- Filters the water through the rear wall of a pool robot's basket. It must stop sand of 0.15 mm.
- Datum: the middle of the wall's lower edge; u sideways, v up the wall.
- The wall is flat PP. Water flows through it from inside to outside.
- Windows, left and right of a centre bar 9 wide: from v = 9 to 53.5 and from 62.5 to 98. Their outer edges lie at u = 83 + 0.13 v. Above v = 85 the upper ones start only at u = 22.
- Inside, the wall is clear to u = 89.5 + 0.133 v, and from v = 3 upward.
- Rinsed with a garden hose; leaves and twigs rub on it.
- 30,000 a year.

Polyester cloth with 100 micron openings stops 0.15 mm sand and stands chlorine and rinsing. A flat piece of cloth needs only a steel-rule die.

One piece covers all four windows, because that gives one part to place instead of four, and the bars between the windows become extra seams. It lies on the inside of the wall, so the flow presses it against the frame rather than peeling it off.

Its outline runs 4 mm outside the windows at the bottom, top and sides: 97 mm high, 175 wide at the bottom and 200 at the top. That border is the seam, sealed to the PP with a heated die. It stays about 2 mm clear of the neighbouring walls, so the die can reach it. The corners are rounded to 3 mm, which leaves no point to lift.

CAD program (build123d, mm):

```python
"""Rear mesh."""

import math
from build123d import *

CATCH_HALF = 18
BASKET_Z = 103
BASKET_X, BASKET_FRONT, BASKET_REAR = (92, 109.5), (-72, -84), (112, 126)  # at the floor and at the top
BASKET_TOP = 235
BASKET_BAR = 9
MESH_T = 0.5


def outline(points, z=0, radius=0, grow=0, on=Plane.XY):
    """A closed outline through corners (u, v) or (u, v, radius), grown all round."""
    spots = [Vector(p[0], p[1], z) for p in points]
    hand = math.copysign(1, sum(a.cross(b).Z for a, b in zip(spots, spots[1:] + spots[:1])))
    corners = []
    for k, spot in enumerate(spots):
        come, go = (spot - spots[k - 1]).normalized(), (spots[(k + 1) % len(spots)] - spot).normalized()
        spot += (come + go).cross(Vector(0, 0, hand)) * (grow / (1 + come.dot(go)))
        r = points[k][2] if len(points[k]) > 2 else radius
        bend = math.acos(max(-1, min(1, come.dot(go))))
        if r and bend > 1e-4:
            r = max(r + grow * hand * math.copysign(1, come.cross(go).Z), 0.3)
            leg = r * math.tan(bend / 2)
            corners.append([spot - come * leg, spot + (go - come).normalized() * (r / math.cos(bend / 2) - r), spot + go * leg])
        else:
            corners.append([spot])
    edges = []
    for corner, following in zip(corners, corners[1:] + corners[:1]):
        edges += [Edge.make_three_point_arc(*corner)] if len(corner) > 1 else []
        edges.append(Edge.make_line(corner[-1], following[0]))
    return on * Wire(edges)


def basket_walls():
    """Each wall as a plane on its outside, x along it and z outward, with its windows and the mesh behind them."""
    def wall(normal, sizes, sign):
        lean = (sizes[1] - sizes[0]) * sign / (BASKET_TOP - BASKET_Z)
        out = Vector(*normal, -lean).normalized()
        return Plane(Vector(*normal, 0) * sizes[0] * sign + Vector(0, 0, BASKET_Z), Vector(-normal[1], normal[0], 0), out)
    bar, low, mid, high = BASKET_BAR / 2, 9, 58, 106
    tier = lambda u0, u1, s0, s1, v0, v1: [(u0 + s0 * v0, v0), (u1 + s1 * v0, v0), (u1 + s1 * v1, v1), (u0 + s0 * v1, v1)]
    tiers = [(low, mid - bar), (mid + bar, high)]
    side = [tier(10 + bar, 103, 0, 0.1, *v) for v in tiers] + [tier(-63, 10 - bar, -0.09, 0, *tiers[0]), [(-68.5, mid + bar), (10 - bar, mid + bar), (10 - bar, high), (-40, high, 40), (-70, 80)]]
    *upper, (_, head) = tier(bar, 83, 0, 0.13, mid + bar, high - 8)
    upper += [(CATCH_HALF + 4, head), (CATCH_HALF + 4, head - 13), (bar, head - 13)]  # the wall stays solid beside the centre bar at the top
    rear = [[(s * u, v) for u, v in window] for window in (tier(bar, 83, 0, 0.13, *tiers[0]), upper) for s in (1, -1)]
    front = [tier(*u, low, 73) for u in ((bar, 83, 0, 0.13), (-83, -bar, -0.13, 0))]
    return {"side": (wall((1, 0), BASKET_X, 1), side, tier(-67, 107, -0.09, 0.1, low - 4, high + 4)),
            "rear": (wall((0, 1), BASKET_REAR, 1), rear, tier(-87, 87, -0.13, 0.13, low - 4, high - 4)),
            "front": (wall((0, -1), BASKET_FRONT, -1), front, tier(-87, 87, -0.13, 0.13, low - 4, 77))}


points = basket_walls()["rear"][2]
radius = 3

with BuildPart() as cloth:
    extrude(Face(outline(points, radius=radius)), amount=MESH_T, dir=(0, 0, 1))

result = cloth.part
```
